A cleaning robot charges through two brass pads in its underside. The carrier holds one pad, insulates it and fills its opening. Datum: the pad's centre, z up from the outer face of the underside.

- The opening is 23.5 mm square with 4.25 mm corners, in an ABS wall 2.5 mm thick. Assembly is from inside.
- The pad is 17 mm square and 0.4 thick, and must stand 0.4 proud of the underside.
- Two tabs, 4 wide, rise from opposite edges, their inner faces 9.1 from the centre, up to z 6.6. Each has 1.5 mm eyes at z 2.2 and z 5.0; a lead is soldered into an upper one.
- The dock's contact presses up with 3 N and slides across the pad at each docking.
- 19 V, 0.6 A; wet floors.
- 100,000 a year.

Wet floors and a sliding contact speak against a clipped-in pad, which could work loose and let water past. I mould the carrier round it instead. Plastic fills the two lower eyes and locks the tabs, while the upper eyes stay free for the lead, their edges 0.55 mm above the plastic. Soldering must be quick, since ABS softens early.

ABS is still right, because it welds to the ABS wall. The body is 23 mm square, which leaves 0.25 mm all round, and ends flush with the underside. Inside, a 1.2 mm flange reaches 1.25 mm over the wall at two opposite sides and is welded there. The contact's 3 N push it off the wall, but over some 40 mm² of weld that is below 0.1 MPa. The other two sides keep an open 0.25 mm seam; whether splashes get in there is to be tested.

Behind the pad a 15 mm square pocket brings the thickness down from 3.7 to 1.8 mm. The rim round it stays up to 3.7 mm thick and 4 mm wide, so it cools last and may sink or bow the part. If the first mouldings aren't flat enough to weld, the pocket must grow to 19.4 mm from flanged side to flanged side and to 17.4 mm the other way, which leaves a 1.8 mm rim, with a 1 mm step at its foot on the tabs' sides. Only a block 7.6 mm wide round each tab stays as it is, to hold the tab; the brass already divides the plastic there.

CAD program (build123d, mm):

```python
"""Pad carrier."""

import math
from build123d import *

DRAFT = 1
WALL = 2.5
THIN = 1.8
PAD = 17
PAD_T = 0.4
PAD_TAB = 4
PAD_TAB_H = 7
CARRIER = 23


def disc(d, *places):
    with BuildSketch() as sketch:
        with Locations(*(places or [(0, 0)])):
            Circle(d / 2)
    return sketch.sketch


def outline(*corners):
    """A polygon; a third number rounds that corner."""
    with BuildSketch() as sketch:
        with BuildLine():
            Polyline(*[c[:2] for c in corners], close=True)
        make_face()
        for x, y, radius in (c for c in corners if len(c) > 2 and c[2]):
            fillet(sketch.vertices().sort_by_distance((x, y, 0))[0], radius)
    return sketch.sketch


def rect(x0, x1, y0, y1, radius=0):
    return outline((x0, y0, radius), (x1, y0, radius), (x1, y1, radius), (x0, y1, radius))


def centred(length, width, radius=0):
    return rect(-length / 2, length / 2, -width / 2, width / 2, radius)


def symmetric(*right):
    """A polygon from the corners of its right half."""
    return outline(*right, *[(-c[0], *c[1:]) for c in reversed(right) if c[0]])


def drafted(sketch, start, end, angle=DRAFT, plane=Plane.XY):
    """The sketch extruded from start to end along the plane's normal, narrowing by the draft angle as it goes."""
    way, solids = math.copysign(1, end - start), []
    for face in sketch.faces():
        with BuildPart() as prism:
            extrude(Pos(0, 0, start) * face, amount=abs(end - start), dir=(0, 0, way))
            if angle:
                draft([f for f in prism.faces() if abs(f.normal_at().Z) < 0.5], Plane((0, 0, start), z_dir=(0, 0, way)), angle)
        solids += [solid.transform_shape(plane.reverse_transform) for solid in prism.solids()]
    return Part(solids)


def pad(*extrusion, **how):
    add(drafted(*extrusion, **how))


def pocket(*extrusion, **how):
    add(drafted(*extrusion, **how), mode=Mode.SUBTRACT)


ALONG_Y = Plane((0, 0, 0), x_dir=(-1, 0, 0), z_dir=(0, 1, 0))  # sketches in (-x, z), extruded along y
PAD_BEND, PAD_EYE, PAD_EYES = 0.4, 1.5, (2.6, 5.4)
PAD_TAB_Y = PAD / 2 + 0.6  # inner face of each tab


def make_charging_pad():
    """The carrier is moulded round its two tabs and through their lower eyes; the lead is soldered into an upper one."""
    outer = PAD_TAB_Y + PAD_T
    with BuildPart() as plate:
        pad(centred(PAD, PAD), 0, PAD_T, 0)
        section = symmetric((outer, 0, PAD_BEND + PAD_T), (outer, PAD_TAB_H), (PAD_TAB_Y, PAD_TAB_H), (PAD_TAB_Y, PAD_T, PAD_BEND))
        pad(section, -PAD_TAB / 2, PAD_TAB / 2, 0, Plane.YZ)
        pocket(disc(PAD_EYE, *[(0, z) for z in PAD_EYES]), -outer - 1, outer + 1, 0, ALONG_Y)
    return plate.part


with BuildPart() as carrier:
    pad(centred(CARRIER, CARRIER, 4), 0, WALL, 0)
    pad(centred(CARRIER + 3, CARRIER - 2, 4), WALL, WALL + 1.2, 0)
    pocket(centred(PAD - 2, PAD - 2, 2), WALL + 1.2, THIN, 0)
    add(Pos(0, 0, -PAD_T) * make_charging_pad(), mode=Mode.SUBTRACT)

result = carrier.part
```
